A satellite's S-band antenna needs a cover that radio waves pass. The antenna stands on a round, vented ground plate, 150 mm across; its upper face is the datum. A 10 mm stem carries a helix 25 mm in diameter, which reaches from 28 to 178 mm above the plate. Keep all material at least 15 mm away from the helix.

Four M6 screws on a 130 mm circle clamp cover and plate to the craft's wall. Each comes with a steel sleeve, 9 mm outside and 6 mm long under a 13 mm head, which takes the preload. Expect 5 g at launch, then vacuum and wide temperature swings. Nothing else stands near. Two a year.

The cover carries only itself, so radio sets the material: a thin, unfilled plastic. For two pieces a year a mould makes no sense. I print it in PA12 powder, standing on its flange; the open base lets the loose powder out.

The wall is 2 mm. It starts as a tube of 110 mm, straight for 38 mm, then tapers to a closed tip of 24 mm at 328 mm height. The tightest place is the top of the helix, where the inside radius is still 32 mm: 19 mm clear. The tip runs on well above the helix. The shell has no vent of its own: its air leaves through the plate's.

The flange is 150 mm across, like the plate, and 6 mm thick, to match the sleeves. Its holes are radial slots, 9.3 mm wide and 10.5 mm long. The steel takes the screw's load, under which nylon would creep and let go.

The slots allow for the cold. At the screws, 65 mm out, nylon shrinks about 0.005 mm per kelvin more than the aluminium wall. In round 9.3 mm holes the 0.15 mm of play round a sleeve would be gone after 30 K; at 100 K the flange would be 0.35 mm short and might crack at its holes. The slots give 0.75 mm each way, enough for 150 K, and the 13 mm heads still cover them.

CAD program (FreeCAD, mm):

```python
"""Antenna cone. Radome of a low-gain antenna: a thin nylon shell, 19 mm or more from the helix."""

import FreeCAD as App
import Part
from FreeCAD import Vector

BOND = 0.15  # play each side of a sleeve, across its slot; nothing is glued here
COLD_PLAY = 0.75  # each way along the slot: in 150 K the nylon shrinks by that much more than the wall
RADOME_T = 2
GROUND_T = 2
LIMITER_D = 9
ANTENNA_L = 330
ANTENNA_D = 110
ANTENNA_NECK = 38
ANTENNA_TIP = 24
ANTENNA_FLANGE = (150, 6)
ANTENNA_BOLTS = (65, 4)


def beside(points, t):
    """The line in the XZ plane moved t to its left."""
    lefts = [Vector(0, -1, 0).cross(b - a).normalize() for a, b in zip(points, points[1:])]
    return [p + (m + n) * (t / (1 + m.dot(n))) for p, m, n in zip(points, lefts[:1] + lefts, lefts + lefts[-1:])]


def slot(length, width, height, x):
    """A round-ended slot along X, centred at x, as a solid."""
    r, s = width / 2, (length - width) / 2
    a, b = Vector(x - s, -r, 0), Vector(x + s, -r, 0)
    c, d = Vector(x + s, r, 0), Vector(x - s, r, 0)
    wire = Part.Wire([
        Part.LineSegment(a, b).toShape(),
        Part.Arc(b, Vector(x + s + r, 0, 0), c).toShape(),
        Part.LineSegment(c, d).toShape(),
        Part.Arc(d, Vector(x - s - r, 0, 0), a).toShape(),
    ])
    return Part.Face(wire).extrude(Vector(0, 0, height))


(flange, t), r, length = ANTENNA_FLANGE, ANTENNA_D / 2, ANTENNA_L - GROUND_T
outside = [Vector(r, 0, 0), Vector(r, 0, ANTENNA_NECK), Vector(ANTENNA_TIP / 2, 0, length), Vector(0, 0, length)]
profile = [Vector(flange / 2, 0, 0), Vector(flange / 2, 0, t), Vector(r, 0, t), *outside[1:], *beside(outside, RADOME_T)[::-1]]
cone = Part.Face(Part.makePolygon(profile + profile[:1])).revolve(Vector(0, 0, 0), Vector(0, 0, 1), 360)

# radial slots keep the cone centred, and let it shrink
radius, count = ANTENNA_BOLTS
cutter = slot(LIMITER_D + 2 * COLD_PLAY, LIMITER_D + 2 * BOND, t, radius)
cone = cone.cut([cutter.rotated(Vector(0, 0, 0), Vector(0, 0, 1), 360 * (k + 0.5) / count) for k in range(count)])

result = cone
Part.show(result)
```
